A power cord's male plug needs an outside that shrouds its blades, gives the hand a grip and eases the cord's bend. All distances run back from the centre of the shroud's open end. The outlet's nose, 28 x 20 mm, enters 19 mm deep. There the hard plate that carries the blades begins: 23 x 14 mm for the first 1.5 mm, then 26 x 17 mm up to 23 mm. A PVC block of 21.4 x 16.8 mm round the crimps follows, up to 46.5 mm, and out of it comes the PVC-jacketed cord, 11.5 mm across. The block has a waist about 18 mm wide at 38.5 mm, and three wells for the outside to key into, 3 mm wide and 7 to 8 mm deep: one in one broad face, two in the other. Neighbouring plugs leave 36 x 27 mm, and the length may reach 85 mm. The cord is tugged with up to 137 N. The plug is used in dry rooms, and 200,000 are made a year.

PVC moulded over the plate, the block and the jacket welds to the last two, and it needs no screws or clamp. It holds 8.3 mm of jacket before the first guard slot, or 300 mm², so 137 N gives 0.46 MPa even without the block's help.

A steel core forms the shroud's inside: 29.2 x 21.2 mm at the floor, so 0.6 mm of play a side, widening toward the mouth with 0.6 degree of draft. The wall is 1.6 mm at the floor and about 1.4 mm at the mouth. Outside, the shroud is 32.4 x 24.4 mm, which clears the neighbours.

In front of the plate's wider part the PVC forms a rim 1.5 mm thick, so the plate can't be drawn out with the blades. The grip is 30 x 21 mm, with ribs and a label panel. The guard tapers from 16.5 to 14.5 mm and has three rows of staggered slots.

CAD program (FreeCAD, mm):

```python
"""C20 body."""

from math import radians, sin, tan

import FreeCAD as App
import Part
from FreeCAD import Vector

NOSE_R = 3.5
MOUTH_W, MOUTH_H, MOUTH_L = 29.2, 21.2, 19  # the standard's 29 x 21, toleranced to the plus side only
CORD_D = 11.5
JACKET_Z = 41.5
SHROUD_WALL, SHROUD_L, SHROUD_R = 1.6, 22, 5
C20_W, C20_H, C20_GRIP_L, C20_L = 30, 21, 48.5, 68.5
C20_GUARD, C20_SLOTS = (16.5, 14.5), (55.5, 60.5, 65.5)
C20_PANEL, C20_RIBS = (16, 23, 31.5), (34, 36, 38)
DRAFT = 0.6
GRIP_R, PANEL_DEEP, RIB_L, RIB_R, RIB_H = 2.5, 0.3, 15, 0.6, 0.35
GUARD_SLOT, GUARD_SPAN, GUARD_BRIDGE = 1.4, 8, 4
CARRIER_W, CARRIER_H, CARRIER_T, LIP_STEP = 26, 17, 4, 1.5
C20_INNER = ([(10.7, MOUTH_L + CARRIER_T - 1), (10.7, 36), (9, 38.5), (10, 40.5), (10, C20_GRIP_L - 2)], 16.8,
             [(0, 24.5, 35, 0.5, 1), (6, 24.5, 33, -1.5, -1), (-5.5, 24.5, 39.5, -1.5, -1)])
INNER_R = 1
WELL_W = 3


def joined(corners):
    """A closed wire through corners that are each one point, or three points of an arc."""
    edges = []
    for corner, following in zip(corners, corners[1:] + corners[:1]):
        if len(corner) == 3:
            edges.append(Part.Arc(*corner).toShape())
        edges.append(Part.LineSegment(corner[-1], following[0]).toShape())
    return Part.Wire(edges)


def around(centres, r, normal):
    """A wire at the distance r around the centres, which run counterclockwise about the normal."""
    arcs = []
    for before, centre, after in zip(centres[-1:] + centres[:-1], centres, centres[1:] + centres[:1]):
        come = (centre - before).normalize()
        leave = (after - centre).normalize()
        arcs.append((
            centre + come.cross(normal) * r,
            centre + (come - leave).normalize() * r,
            centre + leave.cross(normal) * r,
        ))
    return joined(arcs)


def rounded_rect(wide, high, r, z):
    """A rounded rectangle, level at z."""
    x, y = wide / 2 - r, high / 2 - r
    centres = [Vector(x, -y, z), Vector(x, y, z), Vector(-x, y, z), Vector(-x, -y, z)]
    return around(centres, r, Vector(0, 0, 1))


def drafted(origin, wide, high, depth, draft):
    """A rectangular block that reaches depth both ways along Y, its sides leaning in by the draft."""
    lean = 2 * depth * tan(radians(draft))

    def section(w, h, y):
        corners = [(-w / 2, -h / 2), (w / 2, -h / 2), (w / 2, h / 2), (-w / 2, h / 2), (-w / 2, -h / 2)]
        return Part.makePolygon([origin + Vector(x, y, z) for x, z in corners])

    sections = [
        section(wide - lean, high - lean, -depth),
        section(wide, high, 0),
        section(wide - lean, high - lean, depth),
    ]
    return Part.makeLoft(sections, True, True)


def parted(wide, high, r, length):
    """A rounded rectangular block whose sides lean in from the parting line."""
    top = wide / 2 - high / 2 * tan(radians(DRAFT))
    corners = [(wide / 2, 0), (top, high / 2), (-top, high / 2), (-wide / 2, 0), (-top, -high / 2), (top, -high / 2)]
    outline = Part.makePolygon([Vector(x, y, 0) for x, y in corners + corners[:1]])
    block = Part.Face(outline).extrude(Vector(0, 0, length))
    uprights = [
        e for e in block.Edges
        if abs(e.CenterOfMass.z - length / 2) < 0.01 and abs(e.CenterOfMass.y) > high / 2 - 0.01
    ]
    return block.makeFillet(r, uprights)


def grip(z0, z1, panel, ribs):
    """A grip with a label panel and cross ribs on both broad faces."""
    top, (wide, panel_z0, panel_z1) = C20_H / 2, panel
    body = drafted(Vector(0, 0, (z0 + z1) / 2), C20_W, z1 - z0, top, DRAFT)
    body = body.makeFillet(
        GRIP_R, [e for e in body.Edges if abs(e.CenterOfMass.x) > 8 and abs(e.CenterOfMass.y) > 8]
    )
    bars = [
        Part.makeCylinder(RIB_R, RIB_L, Vector(-RIB_L / 2, way * (top + RIB_H - RIB_R), z), Vector(1, 0, 0))
        for z in ribs
        for way in (1, -1)
    ]
    body = body.multiFuse(bars)
    label = Part.makeBox(wide, 2 * PANEL_DEEP, panel_z1 - panel_z0, Vector(-wide / 2, -PANEL_DEEP, panel_z0))
    label = label.makeFillet(0.8, [e for e in label.Edges if abs(e.CenterOfMass.y) < 0.01])
    for way in (1, -1):
        body = body.cut(label.translated(Vector(0, way * top, 0)))
    return body


def guard(z0, z1, diameters, slots):
    """The tapered cord guard. Its slots lie above and below, then left and right, in turn."""
    body = Part.makeCone(diameters[0] / 2, diameters[1] / 2, z1 - z0 + 1, Vector(0, 0, z0 - 1))
    body = body.makeFillet(0.6, [e for e in body.Edges if e.CenterOfMass.z > z1 - 0.01])
    places = [(0, z) for z in slots[::2]]
    places += [(way * (GUARD_SPAN + GUARD_BRIDGE) / 2, z) for z in slots[1::2] for way in (1, -1)]
    for x, z in places:
        body = body.cut(drafted(Vector(x, 0, z), GUARD_SPAN, GUARD_SLOT, diameters[0] / 2 + 1, -DRAFT))
    return body


def inner_outline(plan, y, inset):
    """The plan and its mirror image, drawn in by the inset. All corners but the lowest two are rounded."""
    corners = [Vector(x, y, z) for x, z in plan + [(-x, z) for x, z in plan[::-1]]]
    points = [(corners[0] + Vector(-inset, 0, inset),)]
    for before, corner, after in zip(corners, corners[1:], corners[2:]):
        back = (before - corner).normalize()
        ahead = (after - corner).normalize()
        half = back.getAngle(ahead) / 2
        centre = corner + (back + ahead).normalize() * (INNER_R / sin(half))
        reach = INNER_R / tan(half)
        # an outward corner tightens as the outline shrinks, an inward one opens
        r = INNER_R - inset if back.cross(ahead).y > 0 else INNER_R + inset
        points.append(tuple(
            centre + (p - centre).normalize() * r
            for p in (corner + back * reach, corner, corner + ahead * reach)
        ))
    points.append((corners[-1] + Vector(inset, 0, inset),))
    return joined(points)


def inner_shape(plan, high, wells):
    """The first shot of PVC. It fixes the cores and welds to the jacket, where it ends in a collar that anchors the cord."""
    inset = high / 2 * tan(radians(DRAFT))
    sections = [
        inner_outline(plan, -high / 2, inset),
        inner_outline(plan, 0, 0),
        inner_outline(plan, high / 2, inset),
    ]
    inner = Part.makeLoft(sections, True, True)
    inner = inner.makeFillet(0.8, [e for e in inner.Edges if abs(e.CenterOfMass.y) > high / 2 - 0.01])
    flare = 2 * high * tan(radians(DRAFT))
    for x, z0, z1, floor, way in wells:
        ends = [
            around(
                [Vector(x, y, z0 + WELL_W / 2), Vector(x, y, z1 - WELL_W / 2)],
                width / 2,
                Vector(0, 1, 0),
            )
            for y, width in ((floor, WELL_W), (floor + way * high, WELL_W + flare))
        ]
        inner = inner.cut(Part.makeLoft(ends, True, True))
    return inner


def mouth():
    """The room in the shroud."""
    flare = MOUTH_L * tan(radians(DRAFT))
    rim = rounded_rect(MOUTH_W + 2 * flare, MOUTH_H + 2 * flare, NOSE_R + flare, 0)
    floor = rounded_rect(MOUTH_W, MOUTH_H, NOSE_R, MOUTH_L)
    return Part.makeLoft([rim, floor], True, True)


def c20_shape():
    shroud = parted(MOUTH_W + 2 * SHROUD_WALL, MOUTH_H + 2 * SHROUD_WALL, SHROUD_R, SHROUD_L)
    shroud = shroud.makeFillet(1, [e for e in shroud.Edges if e.CenterOfMass.z > SHROUD_L - 0.01])
    shroud = shroud.makeFillet(0.6, [e for e in shroud.Edges if e.CenterOfMass.z < 0.01])
    return (
        shroud
        .fuse(grip(SHROUD_L - 1, C20_GRIP_L, C20_PANEL, C20_RIBS))
        .fuse(guard(C20_GRIP_L, C20_L, C20_GUARD, C20_SLOTS))
        .cut(mouth())
    )


def carrier_outside():
    # the shroud's floor
    foot = Part.Face(rounded_rect(CARRIER_W - 2 * LIP_STEP, CARRIER_H - 2 * LIP_STEP, 1.5, MOUTH_L))
    foot = foot.extrude(Vector(0, 0, LIP_STEP))
    # a lip for the PVC to close over
    lip = Part.Face(rounded_rect(CARRIER_W, CARRIER_H, 2, MOUTH_L + LIP_STEP))
    lip = lip.extrude(Vector(0, 0, CARRIER_T - LIP_STEP))
    return foot.fuse(lip)


cord = Part.makeCylinder(CORD_D / 2, C20_L + 20 - JACKET_Z, Vector(0, 0, JACKET_Z))

result = c20_shape().cut(inner_shape(*C20_INNER)).cut(carrier_outside()).cut(cord)
Part.show(result)
```
